Design the front half of a tilting camera pod for sewers. It holds camera, window and two lamps, and keeps out 10 m of water.

Measure forward from the tilt axis. The pod's rear half ends at 16 mm in a flat seam with a seal cord round its opening, 28 x 17 mm. It is 42 mm across, with flats 26 apart, and its four M1.6 screws come from behind, each 11.8 mm from the middle along the flats and 10.4 mm toward them. The camera is 16 mm across and looks along the axis, behind a window 18 x 2. Each lamp board is 14.4 x 4.2 mm, gives 2 W of mostly heat, and has its own clear lens, 2 mm thick. Each has a thin lead from the pod's inside. At 120 degrees of tilt the face must still pass a wall in the middle, 18 mm wide, whose front is 29.5 behind the axis.

The pod gets knocked and hosed down. 60 a year.

Lamp heat has to reach the water, so the lamps sit directly in a metal body: 6061-T6, with a turned outline and milled flats and pockets.

The camera's bore is 16 mm and opens to 18 for the window. That leaves a 1 mm ledge, and outside pressure pushes the window onto it with 25 N. The window lies 0.3 mm below the start of a flared rim, which guards it.

The lamps stand 15.3 mm to each side. Each has a pocket for its board and a wider recess, 20 x 7, so the lens rests on a ledge of 0.8 mm. A 1.2 mm hole brings the lead through, with a 2.5 mm seat behind for a rubber seal.

The front is 13 mm deep and coned toward its edge. At full tilt its corner stands 1.1 mm beside the wall. Just behind that corner, a fully round side would clear the wall's front edge by only 0.05 mm, which tolerances use up, so each of the front's two round sides has a flat milled 0.5 mm deep, 41 mm apart. That brings the gap to about 0.5 mm. Four blind M1.6 threads take the screws from behind, so none pierces the face.

The part in CadQuery (millimetres):

```python
"""Pod face. z runs forward, with the tilt axis at z = 93."""

import cadquery as cq

POD_D = 42
POD_H = 26
POD_W = 41  # across the flats on the round sides, which clear the wall at full tilt
POD_SEAM = 109
POD_END = 122
LAMP_L = 20
LAMP_W = 7
POD_LAMP_X = 15.3
LAMP_FLOOR = 112.7
LENS_Z = 115.3
LENS_LEDGE = 0.8
POD_SCREW = (11.8, 10.4)
LEAD_BUSH_D = 2.5
POD_LEAD_X = 13.2
PITCH = {1.6: 0.35, 2: 0.4, 2.5: 0.45, 3: 0.5, 4: 0.7, 5: 0.8, 6: 1, 8: 1.25}
SIDES = (-1, 1)
CORNERS = [(-1, -1), (1, -1), (-1, 1), (1, 1)]


def drilled(body, places, d, deep):
    holes = cq.Workplane("XY", origin=(0, 0, POD_SEAM)).pushPoints(places).circle(d / 2).extrude(deep)
    return body.cut(holes)


def tapped(body, places, d, deep):
    """A blind thread, drilled two pitches deeper."""
    body = drilled(body, places, d, deep)
    return drilled(body, places, d - PITCH[d], deep + 2 * PITCH[d])


def lamp_recess(body, places):
    """The lens lies on a ledge over the board's pocket."""
    lens = (
        cq.Workplane("XY", origin=(0, 0, LENS_Z))
        .pushPoints(places)
        .slot2D(LAMP_L, LAMP_W, 90)
        .extrude(POD_END - LENS_Z)
    )
    pocket = (
        cq.Workplane("XY", origin=(0, 0, LAMP_FLOOR))
        .pushPoints(places)
        .slot2D(LAMP_L - 2 * LENS_LEDGE, LAMP_W - 2 * LENS_LEDGE, 90)
        .extrude(LENS_Z - LAMP_FLOOR)
    )
    return body.cut(lens).cut(pocket)


POD_SCREWS = [(sx * POD_SCREW[0], sy * POD_SCREW[1]) for sx, sy in CORNERS]


def make_pod_face():
    r = POD_D / 2
    body = (
        cq.Workplane("XZ")
        .polyline([
            (8, POD_SEAM),
            (r - 0.3, POD_SEAM),
            (r, POD_SEAM + 0.3),
            (r, POD_END - 5.5),
            (12.3, POD_END - 0.6),
            (11.7, POD_END),
            (10.8, POD_END),
            (9, POD_END - 2.2),
            (9, POD_END - 4.5),
            (8, POD_END - 4.5),
        ])
        .close()
        .revolve(360, (0, 0, 0), (0, 1, 0))
        .intersect(cq.Workplane("XY").rect(POD_W, POD_H).extrude(POD_END))
    )
    body = lamp_recess(body, [(s * POD_LAMP_X, 0) for s in SIDES])
    leads = [(s * POD_LEAD_X, 0) for s in SIDES]
    body = drilled(body, leads, LEAD_BUSH_D, 3)
    body = drilled(body, leads, 1.2, LAMP_FLOOR - POD_SEAM)
    return tapped(body, POD_SCREWS, 1.6, 4.2)


result = make_pod_face()
```
